This piece carries a robot's elbow drive and its wrist-turning drive. Datum: elbow axis, y along it, x toward the wrist.

The elbow drive enters from y = 58 (pilot 90 mm, twelve M4 on 102) and reaches 118 mm inward. Beyond y = -68.5 a second bearing, 60 × 78 × 10, and a seal sleeve, 63 × 65, support the joint; the harness comes in through them. An M10 stop pin stands on that face at radius 52 (x = 0, z = 52). The other drive lies along x at z = 25, seated at x = 196 (pilot 74, twelve M3 on 84), and reaches back to x = 76. The wrist turns against a round face, 112 mm across, at x = 209.

Gauges set the zeros of both joints. The elbow's sits in the upper arm at radius 75, in a boss that ends at y = 66; with the elbow at 75° it points along -y at a place 29° from x toward z. The wrist drive's screws into this piece (M6) from the +y side at x = 96, z = 25, over a notch that turns with the wrist.

Both motors' plugs must be reachable through a 96 × 66 mm cover with six M3. Peak torques are 137 and 67 N m. Coolant splash; 3,000 a year.

Two drives at right angles, with leads between them, need a hollow box. I cast it in A356 in a permanent mould with a core, wall about 6 mm, and mill the seats.

The section has four slightly convex sides with creases between them. They run out into the round face at the wrist. At the elbow the body deepens to take the drive across it.

On the far side a trunnion carries sleeve and bearing. Its bore is 50 mm, which lets the harness in and leaves 5 mm of metal under the bearing.

The service window, 76 × 40 mm, is centred at x = 112, over the rear end of the second drive and next to the first, so one opening serves both sets of plugs. It has a recess for a gasket squeezed to 1 mm.

Twelve M4 at the elbow carry 137 / (0.051 × 12) = 224 N each by friction. A V-notch on a lug and a seat for a gauge let the zeros of both joints be set. The elbow's notch meets its gauge at 75°, so 75° is entered there, not 0.

The part in build123d (millimetres):

```python
"""Forearm."""

import math
from bisect import bisect
from collections import namedtuple
from functools import cache
from itertools import accumulate
from build123d import *

ELBOW_OFFSET = 25
STOCK = 2.5
DRAFT, MOULD_DRAFT, SHUT_OFF = (math.tan(math.radians(angle)) for angle in (1.5, 1, 3))  # of castings, of mouldings, and where steel shuts on steel
GASKET_GAP = 1
LEAD_IN = 0.5
BEARING_SLIP = 0.03
PITCH = {2.5: 0.45, 3: 0.5, 4: 0.7, 5: 0.8, 6: 1, 8: 1.25, 10: 1.5, 16: 1.5}
CLEARANCE = {2.5: 2.9, 3: 3.4, 4: 4.5, 5: 5.5, 6: 6.6, 8: 9}
CAP_HEAD = {2.5: 4.5, 3: 5.5, 4: 7, 5: 8.5, 6: 10, 8: 13}
HEX_KEY = {2.5: 2, 3: 2.5, 4: 3, 5: 4, 6: 5, 8: 6}


def spot(way, at, level):
    u, v = at
    return Vector(*{"x": (level, u, v), "y": (u, level, v), "z": (u, v, level)}[way[-1]])


def sense(way):
    return -1 if way[0] == "-" else 1


def facing(way, level, at=(0, 0)):
    """The plane at that level whose normal points the given way."""
    return Plane(spot(way, at, level), x_dir=spot(way, (1, 0), 0), z_dir=spot(way, (0, 0), sense(way)))


def across(axis, level):
    """The sketch plane at that level along an axis."""
    return {"x": Plane.YZ.offset(level), "y": Plane.XZ.offset(-level), "z": Plane.XY.offset(level)}[axis]


def polar(radius, angle, centre=(0, 0)):
    return centre[0] + radius * math.cos(math.radians(angle)), centre[1] + radius * math.sin(math.radians(angle))


def circle_of(pcd, count, start=0, centre=(0, 0)):
    return [polar(pcd / 2, start + 360 * k / count, centre) for k in range(count)]


def corners_of(u, v, centre=(0, 0)):
    return [(centre[0] + a * u, centre[1] + b * v) for a, b in ((1, 1), (-1, 1), (-1, -1), (1, -1))]


def rod(axis, d, start, end, at=(0, 0)):
    return Solid.make_cylinder(d / 2, abs(end - start), facing("+" + axis, min(start, end), at))


def block(xs, ys, zs):
    return Solid.make_box(*(abs(b - a) for a, b in (xs, ys, zs)), Plane((min(xs), min(ys), min(zs))))


def chamfered(profile):
    """A list of (diameter, level); a third number breaks that corner."""
    points = []
    for k, (d, level, *size) in enumerate(profile):
        if not size:
            points.append((d, level))
            continue
        for other in (profile[k - 1], profile[(k + 1) % len(profile)]):
            share = size[0] / math.hypot((other[0] - d) / 2, other[1] - level)
            points.append((d + (other[0] - d) * share, level + (other[1] - level) * share))
    return points


def turned(axis, profile, at=(0, 0)):
    """A solid of revolution from its closed profile of (diameter, level)."""
    wire = Wire.make_polygon([spot(axis, (at[0] + d / 2, at[1]), level) for d, level in chamfered(profile)])
    return Solid.revolve(Face(wire), 360, Axis(spot(axis, at, 0), spot(axis, (0, 0), 1)))


def hub(axis, steps, at=(0, 0)):
    """A full solid of revolution from its outline of (diameter, level)."""
    return turned(axis, [(0, steps[0][1]), *steps, (0, steps[-1][1])], at)


def boss(axis, d, root, top, at=(0, 0)):
    """A cast boss, d across at its top."""
    return hub(axis, [(d + 3 * DRAFT * abs(top - root), root), (d, top)], at)


def outline(points, radius=0):
    """A closed wire through corners, which a radius (or a corner's third number) rounds."""
    edges, ends = [], []
    for k, (u, v, *own) in enumerate(points):
        here, r = Vector(u, v), own[0] if own else radius
        back, on = ((Vector(*points[j % len(points)][:2]) - here).normalized() for j in (k - 1, k + 1))
        half = math.radians(back.get_angle(on)) / 2
        ends.append((here + back * r / math.tan(half), here + on * r / math.tan(half)))
        edges.append(r and Edge.make_three_point_arc(ends[-1][0], here + (back + on).normalized() * r * (1 / math.sin(half) - 1), ends[-1][1]))
    lines = [Edge.make_line(a[1], b[0]) for a, b in zip(ends, ends[1:] + ends[:1])]
    return Wire([edge for pair in zip(edges, lines) for edge in pair if edge])


def oblong(width, height, radius=0, centre=(0, 0)):
    return outline(corners_of(width / 2, height / 2, centre), radius)


def prism(axis, wire, start, end):
    return Solid.extrude(Face(across(axis, start) * wire), spot(axis, (0, 0), end - start))


def stacked(axis, levels):
    """A ruled loft through (level, wire): a drafted or bevelled body."""
    return Solid.make_loft([across(axis, level) * wire for level, wire in levels], ruled=True)


def evenly(rows, count):
    """Rows at even steps, on curves through the given ones that never overshoot them."""
    steps = [math.hypot(b[0] - a[0], max(abs(v - u) for u, v in zip(a[1:], b[1:]))) for a, b in zip(rows, rows[1:])]
    rates = [[(v - u) / h for u, v in zip(a, b)] for a, b, h in zip(rows, rows[1:], steps)]
    slopes = [rates[0], *([2 * p * q / (p + q) if p * q > 0 else 0 for p, q in zip(a, b)] for a, b in zip(rates, rates[1:])), rates[-1]]
    marks, out = [0, *accumulate(steps)], []
    for s in (marks[-1] * i / (count - 1) for i in range(count)):
        k = min(bisect(marks, s) - 1, len(steps) - 1)
        t, h = (s - marks[k]) / steps[k], steps[k]
        out.append([(1 + 2 * t) * (1 - t) ** 2 * a + t * (1 - t) ** 2 * h * p + t * t * (3 - 2 * t) * b + t * t * (t - 1) * h * q
                    for a, b, p, q in zip(rows[k], rows[k + 1], slopes[k], slopes[k + 1])])
    return out


def barrel_square(low, high, half, side, crown):
    """Four convex arcs between creases: the section of forearm and wrist."""
    middle = (low + high) / 2
    ring = [(half, low), (half + side, middle), (half, high), (0, high + crown), (-half, high), (-half - side, middle), (-half, low), (0, low - crown), (half, low)]
    return Wire([Edge.make_three_point_arc(*ring[k:k + 3]) for k in range(0, 8, 2)])


def tapped_hole(way, level, at, d, engaged):
    """A blind thread entered from that side: tapped two pitches past the screw, drilled two more."""
    down, pitch = -sense(way), PITCH[d]
    thread, core = level + down * (engaged + 2 * pitch), level + down * (engaged + 4 * pitch)
    drill = round(d - pitch + 0.001, 1)
    return hub(way[-1], [(d, level), (d, thread), (drill, thread), (drill, core)], at)


class Screws(namedtuple("Screws", "way seat at d length grip head", defaults=["ISO4762"])):
    """A screwed joint: the side that the screws come from, the level under their heads, their places, size and clamped length."""

    @property
    def size(self):
        return f"{self.head} M{self.d:g}x{self.length:g}"

    @property
    def joint_face(self):
        return self.seat - sense(self.way) * self.grip

    def holes(self):
        return [rod(self.way[-1], CLEARANCE[self.d], self.seat + sense(self.way) * 0.5, self.joint_face - sense(self.way) * 0.5, at) for at in self.at]

    def counterbores(self, depth, d=None):
        return [rod(self.way[-1], d or CAP_HEAD[self.d] + 1, self.seat, self.seat + sense(self.way) * depth, at) for at in self.at]

    def countersinks(self):
        return [hub(self.way[-1], [(2.24 * self.d, self.seat), (self.d, self.seat - sense(self.way) * 0.62 * self.d)], at) for at in self.at]

    def threads(self, through=None):
        if through:
            return [rod(self.way[-1], self.d, self.joint_face, self.joint_face - sense(self.way) * through, at) for at in self.at]
        return [tapped_hole(self.way, self.joint_face, at, self.d, self.length - self.grip) for at in self.at]

    def listed(self, depth):
        """The threads of a bought part that takes these screws."""
        return [thread(False, self.d, spot(self.way, at, self.joint_face), spot(self.way, at, self.joint_face - sense(self.way) * depth)) for at in self.at]

    def placed(self, *frames):
        screw = make_screw(self.head, self.d, self.length)
        return [frame * facing(self.way, self.seat, at).location * screw for frame in frames for at in self.at]


def thread(male, d, start, end, pitch=None):
    return {"male": male, "d": d, "pitch": pitch or PITCH[d], "from": [round(c, 3) for c in start], "to": [round(c, 3) for c in end]}


def cut(*groups):
    """Takes solids, or lists of them, away from the part being built."""
    for group in groups:
        add(group, mode=Mode.SUBTRACT)


def hexagon(flats):
    return outline(circle_of(flats / math.cos(math.radians(30)), 6))


@cache
def make_screw(head, d, length):
    tip = [(d, -length + 0.6 * PITCH[d]), (d - 1.2 * PITCH[d], -length)]
    top, key, steps = {
        "ISO4762": (d, HEX_KEY[d], [(CAP_HEAD[d] - 0.2 * d, d), (CAP_HEAD[d], 0.9 * d), (CAP_HEAD[d], 0), (d, 0)]),
        "ISO7380": (0.55 * d, 0.63 * d, [(0.9 * d, 0.55 * d), (1.5 * d, 0.35 * d), (1.9 * d, 0.08 * d), (1.9 * d, 0), (d, 0)]),
        "ISO10642": (0, 0.62 * d, [(2.24 * d, 0), (d, -0.62 * d)]),
        "ISO4026": (0, 0.5 * d, [(d, 0)]),
    }[head]
    with BuildPart() as screw:
        add(hub("z", steps + tip))
        cut(prism("z", hexagon(key), top - 0.45 * d, top))
    return screw.part


SLEEVE_WALL = 1
SLEEVE_L = 6.5
SLEEVE_FIT = 0.09
NOTCH_DEPTH, NOTCH_L = 1.5, 18


def gauge_notch(frame):
    """A V along x of that frame, in the link that passes under a gauge cartridge; the probe finds its bottom."""
    return frame * stacked("z", [(level, oblong(NOTCH_L + width, width, width / 2 - 0.02)) for level, width in ((0.05 - NOTCH_DEPTH, 0.1), (1, 2 * NOTCH_DEPTH + 2))])


def notch_place(level, radius, angle, centre=(0, 0)):
    """On a face that looks to +y, pointing at the joint's axis."""
    return facing("+y", level, polar(radius, angle, centre)).location * Rot(0, 0, -angle)


STOP_THREAD = (10, 12)
SERVICE_COVER, SERVICE_T, SERVICE_WINDOW, SERVICE_LAND = (96, 66), 3, (76, 40), 4
SERVICE_SCREWS = Screws("+z", SERVICE_T, [(x, y) for x in (-40, 0, 40) for y in (-27.5, 27.5)], 3, 8, SERVICE_T, "ISO10642")


def service_window(grow=0):
    return oblong(SERVICE_WINDOW[0] + 2 * grow, SERVICE_WINDOW[1] + 2 * grow, 8 + grow)


def service_cuts(frame, wall):
    return [frame * solid for solid in (prism("z", service_window(), -wall, 0), prism("z", service_window(SERVICE_LAND), -GASKET_GAP, 0), *SERVICE_SCREWS.threads())]


Reducer = namedtuple("Reducer", "size od thick pcd count screw length body depth out_z out_d out_pcd out_count out_screw out_length bore shaft collar seal seal_w")
R25 = Reducer(25, 115, 9, 102, 12, 4, 16, 90, 27.5, 21, 76, 57, 12, 4, 16, 29, 35, 44, 100, 5)
R20 = Reducer(20, 95, 8, 84, 12, 3, 14, 74, 25.5, 22, 62, 46, 8, 4, 16, 21, 26, 38, 84, 5)
R17 = Reducer(17, 80, 6, 72, 8, 3, 12, 62, 4, 24, 50, 36, 8, 4, 12, 0, 16, 20, 70, 4)  # goes in output first


def flange_screws(r):
    at = circle_of(r.pcd, r.count, 180 / r.count)
    return Screws("-z", 0, at, r.screw, r.length, r.thick) if r is R17 else Screws("+z", r.thick, at, r.screw, r.length, r.thick)


def seat_cuts(r, frame, depth):
    """In the link that holds a reducer: its pilot bore and the flange threads."""
    bore = hub("z", [(r.body + 2 * LEAD_IN, 0), (r.body, -LEAD_IN), (r.body, -depth)])
    return [frame * solid for solid in (bore, *flange_screws(r).threads())]


FAR_FACE = -68.5
SUPPORT_BEARING_Y = FAR_FACE - SLEEVE_L - 0.5


def trunnion_seats(bearing, seal):
    """The diameters under the wear sleeve, which is pressed, and under the bearing, which slides."""
    return seal[0] - 2 * SLEEVE_WALL + SLEEVE_FIT, bearing[0] - BEARING_SLIP


def trunnion_cut(bearing, seal, outside, at=(0, 0)):
    (seat, journal), step, end = trunnion_seats(bearing, seal), FAR_FACE - SLEEVE_L, SUPPORT_BEARING_Y - bearing[2]
    return turned("y", [(outside, FAR_FACE), (seat, FAR_FACE), (seat, step, 0.3), (journal, step), (journal, end, LEAD_IN), (20, end), (20, end - 5), (outside, end - 5)], at)


AXIS_3_SEAT = 58
ELBOW_BEARING, ELBOW_SEAL = (60, 78, 10), (65, 80)
STOP_3_R = 52
STOP_3_ANGLE = 90
STOP_3 = polar(STOP_3_R, STOP_3_ANGLE)
ELBOW_GAUGE_R, ELBOW_GAUGE_ANGLE, MASTERING_3 = 75, -46, 75  # axis 3 is set at this angle
SEAM_X, SEAM_D, FORE_WALL = 209, 112, 6
FORE_BACK = -68
FORE_ROWS = [(-70, 6, 16, 49.5, 0.5, 6), (-63, -17, 39, 51, 1.5, 8), (-50, -37, 58, 52, 2.5, 8), (-28, -55, 73, 53, 3, 7), (0, -61, 79, 53, 3, 7), (28, -55, 80, 53, 3.5, 8),
             (48, -42, 78, 52.5, 4, 9), (64, -31, 77, 52, 5, 9.5), (86, -24, 75, 52, 6, 10), (130, -22, 72.5, 52, 6, 10),
             (SEAM_X + STOCK, -21, 71, 52, 6, 10)]  # x, low, high, half width, bulge of side and crown
FORE_CONE = [(SEAM_D + 31, 180), (SEAM_D - 3, SEAM_X + STOCK + 0.5)]  # runs the creases out into the round seam
AXIS_4 = (0, ELBOW_OFFSET)
AXIS_4_SEAT = 196
DRIVE_3, DRIVE_4 = facing("+y", AXIS_3_SEAT).location, facing("+x", AXIS_4_SEAT, AXIS_4).location
FORE_GAUGE, FORE_GAUGE_Y, FORE_LUG_Y = (96, ELBOW_OFFSET), 60, 64  # the gauge of axis 4, and the lug with the notch of axis 3
FORE_LUG = polar(ELBOW_GAUGE_R, ELBOW_GAUGE_ANGLE + MASTERING_3)
FORE_NOTCH = notch_place(FORE_LUG_Y, ELBOW_GAUGE_R, ELBOW_GAUGE_ANGLE + MASTERING_3)
FORE_SERVICE, FORE_SERVICE_WALL = facing("-y", -59, (112, ELBOW_OFFSET)).location, 13


def fore_loft(rows):
    return Solid.make_loft([across("x", x) * barrel_square(*rest) for x, *rest in evenly(rows, 22)])


@cache
def forearm_outer():
    side, far, end = AXIS_3_SEAT + STOCK, FAR_FACE - STOCK, SUPPORT_BEARING_Y - ELBOW_BEARING[2] - STOCK
    with BuildPart() as outer:
        add(fore_loft(FORE_ROWS))
        cut(prism("z", outline([(FORE_BACK + 60 * DRAFT, 60), (FORE_BACK, 0), (FORE_BACK + 60 * DRAFT, -60), (-80, -60), (-80, 60)]), -60, 80))
        cut(turned("x", [*FORE_CONE, (200, FORE_CONE[1][1]), (200, FORE_CONE[0][1])], AXIS_4))
        add(hub("y", [(ELBOW_SEAL[0] + 3, end), (ELBOW_SEAL[0] + 4, far), (R25.od, far), (R25.od + 2, -40), (R25.od + 2, 40), (R25.od, side)]))
        add([boss("y", 14, 50, FORE_GAUGE_Y + STOCK, FORE_GAUGE), boss("y", 10, 50, FORE_LUG_Y + STOCK, FORE_LUG), boss("y", 20, -48, far, STOP_3)])
        add(FORE_SERVICE * stacked("z", [(level, oblong(SERVICE_COVER[0] + grow, SERVICE_COVER[1] + grow, 9)) for level, grow in ((-9, 3), (STOCK, 2))]))
    return outer.part


@cache
def forearm_core():
    rows = [(-61, 0, 22, 44, 1, 3), (-56, -16, 37, 45, 1.5, 5), (-45, -34, 55, 46, 2.5, 6),
            *[(x, low + FORE_WALL, high - FORE_WALL, half - FORE_WALL, side + 0.5, crown + 0.5) for x, low, high, half, side, crown in FORE_ROWS[3:-1]],
            (AXIS_4_SEAT - 13, -15, 65, 46, 6.5, 10.5)]
    bore, passage, mouth = R25.body - 2 * STOCK, ELBOW_BEARING[0] - 10, R20.od - 2
    with BuildPart() as core:
        add(fore_loft(rows))
        add(hub("y", [(R25.od - 14, FAR_FACE + 6.5, 2), (R25.od - 10, -30)]))  # lets the harness pass the end of motor 3
        cut(rod("y", R25.od - 1, 45, 70), rod("y", 21, FAR_FACE, FAR_FACE + 22, STOP_3))
        add(hub("y", [(bore, 40), (bore, AXIS_3_SEAT + STOCK), (bore - 3, 85)]))
        add(hub("y", [(passage - 3, -110), (passage, -88), (passage, FAR_FACE + 3), (passage + 10, FAR_FACE + 8)]))
        add(hub("x", [(R20.body - 2 * STOCK, 170), (R20.body - 2 * STOCK, AXIS_4_SEAT + STOCK), (mouth, AXIS_4_SEAT + STOCK), (mouth, SEAM_X + 28)], AXIS_4))
    return core.part


with BuildPart() as forearm:
    add(forearm_outer())
    cut(forearm_core())
    cut(rod("x", 130, SEAM_X, SEAM_X + 5, AXIS_4), rod("x", R20.od + 3, AXIS_4_SEAT, SEAM_X, AXIS_4), seat_cuts(R20, DRIVE_4, 15))
    cut(rod("y", R25.od + 4, AXIS_3_SEAT, AXIS_3_SEAT + 5), seat_cuts(R25, DRIVE_3, 15))
    cut(trunnion_cut(ELBOW_BEARING, ELBOW_SEAL, 128), tapped_hole("-y", FAR_FACE, STOP_3, *STOP_THREAD))
    cut(rod("y", 18, FORE_GAUGE_Y, FORE_GAUGE_Y + 5, FORE_GAUGE), rod("y", 6, 48, FORE_GAUGE_Y, FORE_GAUGE))
    cut(rod("y", 18, FORE_LUG_Y, FORE_LUG_Y + 5, FORE_LUG), gauge_notch(FORE_NOTCH))
    cut(FORE_SERVICE * prism("z", oblong(SERVICE_COVER[0] + 3, SERVICE_COVER[1] + 3, 9), 0, 5), service_cuts(FORE_SERVICE, FORE_SERVICE_WALL))
    cut(block((SEAM_X - 4, SEAM_X), (55, 60), (ELBOW_OFFSET - 1, ELBOW_OFFSET + 1)))  # index mark of axis 4

result = forearm.part
```
